- Top plate of a crawler chassis. A host machine of up to 16 t stands on it, its weight spread over twelve bolts.
- Datum: the plate's centre, x forward, y left.
- Welded below: two crossbeams, 150 mm wide, centred at x ±645; between them two stringers, 80 mm wide, centred at y ±385.
- Host bolts: M24 with 44 mm washers on both faces, rows at y ±450, six to a row, 168 mm apart about the centre. Each may be 30 mm off along x.
- Side guards: M12 bolts at y ±535 and x −810, −480, 145, 385 and 810.
- The host's hoses come down at the rear to two port blocks under the plate, at x −830 to −720. Their port faces, at y ±197, look toward the middle.
- The travel drives' hoses reach the same blocks from the sides, under the plate's rear corners. The highest on each side, the 17 mm drain hose, runs along y at x −813, its top 10.5 mm below the plate.
- The tracks leave a width of 1,400 mm.
- Mud and rain. 100 a year.

The plate carries the host's feet a short way out from the stringers, so I choose 12 mm S355, laser-cut and welded down. Each bolt brings 157 / 12 = 13.1 kN, 25 mm outside the stringer's face. On a strip 168 mm wide that is 81 MPa.

- **Outline:** 1,700 × 1,120 mm, with 15 mm corner radii.
- **Host slots:** 90 × 26 mm, which let an M24 bolt sit 33 mm off either way. The washers clear the stringers by 3 mm.
- **Notches:** 145 mm deep and 370 wide. The rear one opens the way to the port blocks; the front one matches it.
- **Middle:** an opening of 1,010 × 370 mm saves 35 kg. It leaves a 200 mm bridge over each crossbeam.
- **Guard holes:** 13.5 mm, except the two at x −810. There a washer and nut below would take 2.5 + 10.8 = 13.3 mm, and so press 3 mm into the drain hose, even before the bolt's end. So these two are M12 threads, drilled 10.2 mm, for bolts from above that end flush with the underside.

The model, in CadQuery:

```python
"""Deck."""

import cadquery as cq

RIGHT, LEFT = -1, 1
SIDES = (RIGHT, LEFT)
CLEAR_M12, CORE_M12 = 13.5, 10.2
CROSSBEAM_XS = (560, 1850)
DECK_X = sum(CROSSBEAM_XS) / 2
DECK_L, DECK_W, DECK_T, DECK_CORNER, DECK_OPENING, DECK_NOTCH = 1700, 1120, 12, 15, (1010, 370), 145
SLOTS, SLOT_STEP, SLOT_Y, SLOT_SIZE = 6, 168, 450, (90, 26)  # for the host's M24 bolts
EDGE_HOLE_XS, EDGE_HOLE_Y = (395, 725, 1350, 1590, 2015), 535  # for the M12 bolts of its guards

deck = (
    cq.Workplane("XY")
    .rect(DECK_L, DECK_W)
    .rect(*DECK_OPENING)
    .extrude(DECK_T)
    .pushPoints([(-DECK_L / 2, 0), (DECK_L / 2, 0)])
    .rect(2 * DECK_NOTCH, DECK_OPENING[1])
    .cutBlind(DECK_T)
    .edges("|Z")
    .fillet(DECK_CORNER)
)
deck = (
    deck.workplane(origin=(0, 0, 0), offset=0)
    if False
    else cq.Workplane("XY").add(deck.val())
)
deck = (
    deck.rarray(SLOT_STEP, 2 * SLOT_Y, SLOTS, 2)
    .slot2D(*SLOT_SIZE)
    .cutBlind(DECK_T)
    .pushPoints([(x - DECK_X, side * EDGE_HOLE_Y) for x in EDGE_HOLE_XS[1:] for side in SIDES])
    .circle(CLEAR_M12 / 2)
    .cutBlind(DECK_T)
    .pushPoints([(EDGE_HOLE_XS[0] - DECK_X, side * EDGE_HOLE_Y) for side in SIDES])  # tapped M12, for a nut would press into the drain hose
    .circle(CORE_M12 / 2)
    .cutBlind(DECK_T)
)

result = deck
```
